- Carries the engine of a revolving hot-air blower, with its fan wheel on the crankshaft: 43 kg together, 31.6 N m, vertical jolts of 2 g.
- Datum: z = 0 on top of two bearers, x = 0 midway between them, y = 0 on the cabinet's axis.
- Bearers: x = ±170, 38 wide, with M8 threads at y = 10 and 268. Their spacing varies by about 1 mm.
- Engine: its feet stand at z = 236.3, with M8 threads from below at x = ±100, y = 45 and 145. Its base is 230 wide. It is already on the bed when the bed is bolted down.
- Silencer ear at x = -196: M8 at y = 270, z = 66 and 196.
- Battery tray and clamp at x = 196: clamp bolts M6 at y = 77 and 107, z = 216.
- Two cross-plates between the sides stop racking.
- The fan's disc lies at y = -20; stay behind it.
- Four cable clips, M4, along the top.
- 200 a year, outdoors under a cover.

One sheet can be table and legs at once, so I bend a channel from 3.04 mm S235: 392 wide, 304 long and 236.3 high. It is laser-cut, bent on the brake and zinc plated.

At 2 g the engine puts about 422 N on each pair of feet, 93 mm from a leg. That is 39 N m on a section of 440 mm³ through the holes, or 89 MPa, even without help from the cross-plates.

The feet turn inward, so the outside stays free for silencer and battery. That hides their bolts under the top, so four 22 mm holes above them let a driver through. They lie at x = ±170, clear of the engine's base. The foot holes are slots, 12 x 9, which allow 1.5 mm to each side for the bearers. Silencer, clamp and cable clips get holes for rivet nuts, since 3 mm is too thin for a good thread.

CAD program (build123d, mm):

```python
"""Engine bed. Its top lies at z = 0; its feet turn in, and stand on the bearers."""

import math
from build123d import *

T30 = 3.04
T95 = 9.53
T190 = 19.05
CLEAR = {3: 3.4, 4: 4.5, 5: 5.5, 6: 6.6, 8: 9, 10: 11}  # clearance holes, ISO 273
NUT_HOLE = {4: 6, 6: 9, 8: 11}
SETTING = 6  # twice what a slot adds to its hole here, to take up the welded frame's tolerance
RAIL = 38.1
BASE_TOP = 292
TABLE_H = 55
TABLE_Z = BASE_TOP + T190
DECK_Z = TABLE_Z + TABLE_H
RAIL_Z = DECK_Z + T95
RAIL_TOP = RAIL_Z + RAIL
BEARER_X = 170
FAN_Y = -26
FAN_Z = 780
ENGINE_Y = FAN_Y + 2 * T30
CRANK_HEIGHT = 130
ENGINE_FEET = [(x, y) for x in (-100, 100) for y in (65, 165)]
BED_TOP, BED_X, BED_Y, BED_TOE = FAN_Z - CRANK_HEIGHT, 196, (-14, 290), 153
BED_BOLT_Y = (10, 268)
BED_ACCESS = 22
SILENCER_BOLT_Y = 270
SILENCER_BOLT_Z = (480, 610)
BATTERY, BATTERY_POCKET = (130, 195, 160), (138, 203)  # BCI group U1, at most 132 x 197
BATTERY_AT = (BED_X + BATTERY_POCKET[0] / 2, 92, 446)
CLAMP_BOLT = (15, 24)
X, Y, Z = (1, 0, 0), (0, 1, 0), (0, 0, 1)
SIDES = (-1, 1)


def seat(at, up, x=None):
    """The place whose z points along up."""
    return Plane(origin=at, x_dir=x, z_dir=up).location


def drill(d, points, way=Z, depth=20):
    """Holes along way, each reaching half the depth to either side of its point."""
    with Locations(*[seat(p, way) for p in points]):
        Cylinder(d / 2, depth, mode=Mode.SUBTRACT)


def both_sides(half):
    return half + [(-x, z) for x, z in half[::-1]]


def bent_line(points, radii, side):
    """Straights and arcs along the points, shifted to the left by side."""
    points = [Vector(p) for p in points]
    ways = [(b - a).normalized() for a, b in zip(points, points[1:])]
    lefts = [Vector(-w.Y, w.X) for w in ways]
    first = last = points[0] + lefts[0] * side
    for k, r in enumerate(radii):
        turn = math.atan2(ways[k].cross(ways[k + 1]).Z, ways[k].dot(ways[k + 1]))
        reach, hand = r * math.tan(abs(turn) / 2), math.copysign(1, turn)
        start, end = points[k + 1] - ways[k] * reach, points[k + 1] + ways[k + 1] * reach
        between = (lefts[k] + lefts[k + 1]).normalized()
        Line(last, start + lefts[k] * side)
        last = end + lefts[k + 1] * side
        ThreePointArc(start + lefts[k] * side, start + lefts[k] * hand * r + between * (side - hand * r), last)
    Line(last, points[-1] + lefts[-1] * side)
    return first, points[-1] + lefts[-1] * side


def folded(points, t, radii=None):
    """A bent sheet seen along its bends: the metal lies left of the way through the points; inside radii are t unless given."""
    ways = [Vector(b) - Vector(a) for a, b in zip(points, points[1:])]
    radii = [r + t * (a.cross(b).Z > 0) for r, a, b in zip(radii or [t] * len(ways), ways, ways[1:])]
    with BuildSketch() as section:
        with BuildLine():
            for ends in zip(bent_line(points, radii, 0), bent_line(points, radii, t)):
                Line(*ends)
        make_face()
    return section.sketch


def along_y(section, ys, mode=Mode.ADD):
    """Extrudes a section drawn in x and z."""
    extrude(Plane.XZ.offset(-ys[0]) * section, ys[1] - ys[0], dir=Y, mode=mode)


def along_z(section, zs, mode=Mode.ADD):
    extrude(Plane.XY.offset(zs[0]) * section, zs[1] - zs[0], dir=Z, mode=mode)


def slots(length, width, points, turn=0):
    with BuildSketch() as pattern:
        with Locations(*points):
            SlotOverall(length, width, rotation=turn)
    return pattern.sketch


BED_CLIPS = [(120, 278, 90), (-110, 278, 90), (-180, 215, 180), (-180, 95, 180)]  # x, y and turn of the starter cable's clips
CLAMP_BOLTS = [(BATTERY_AT[1] + s * CLAMP_BOLT[0], BATTERY_AT[2] + BATTERY[2] + CLAMP_BOLT[1]) for s in SIDES]

drop, bolts = RAIL_TOP - BED_TOP, [(s * BEARER_X, y) for s in SIDES for y in BED_BOLT_Y]
with BuildPart() as bed:
    along_y(folded(both_sides([(BED_TOE, drop), (BED_X, drop), (BED_X, 0)]), T30), BED_Y)
    drill(CLEAR[8], [(x, y + ENGINE_Y, 0) for x, y in ENGINE_FEET])
    along_z(slots(CLEAR[8] + SETTING / 2, CLEAR[8], bolts), (drop, drop + T30), Mode.SUBTRACT)
    drill(BED_ACCESS, bolts)  # the driver goes through these to the feet
    drill(NUT_HOLE[8], [(-BED_X, SILENCER_BOLT_Y, z - BED_TOP) for z in SILENCER_BOLT_Z], X)
    drill(NUT_HOLE[6], [(BED_X, y, z - BED_TOP) for y, z in CLAMP_BOLTS], X)
    drill(NUT_HOLE[4], [clip[:2] for clip in BED_CLIPS])

result = bed.part
```
